On each carriage of a robot track, a shallow sheet-metal pan stands on two posts and carries 10 kg of valves. Each post needs a head piece that the pan is screwed to. The pan is taken off now and then, and there is no room for nuts under it.

Put the datum midway between the pan's two M5 screws on that post; they are 200 mm apart along the track. The post is a 40 mm square tube, and its middle is 35 mm from the datum toward one of the screws. It will be welded to your part from below. The pan's floor lies flat on top.

Reckon with the whole 100 N on the screw farthest from the post. 120 a year, indoors, painted with the posts.

The pan screws go into threads in the bar itself, since nuts can't be held underneath. A plate of 6.35 mm gives an M5 thread more than its own diameter.

The bar is 236 x 50 mm, laser-cut from S355, with 4 mm corners. That leaves 15.5 mm beyond each thread, and 5 mm on either side of the post for the weld.

Because the post stands off centre, one end reaches out farther: from the post's face to the far screw is 115 mm. With 100 N there, the stress is 100 x 115 / (50 x 6.35² / 6) = about 34 MPa. The bar stays flat on top, so the pan's floor rests on its whole length. The two holes are drilled and tapped after cutting.

The part in OpenSCAD (millimetres):

```openscad
// Pan bar.

$fn = 96;

eps = 0.01;

T6 = 6.35;
PAN_BAR_W = 50;
PAN_BAR_L = 236;
PAN_HOLES = 200;

// A plate on z = 0 with round corners and a hole of diameter d at each point.
module plate(w, length, t, radius, d, points) {
    difference() {
        linear_extrude(t)
            offset(r = radius)
                square([w - 2 * radius, length - 2 * radius], center = true);
        for (p = points)
            translate([p[0], p[1], -eps])
                cylinder(d = d, h = t + 2 * eps);
    }
}

plate(PAN_BAR_W, PAN_BAR_L, T6, 4, 5, [for (j = [-1, 1]) [0, j * PAN_HOLES / 2]]);
```
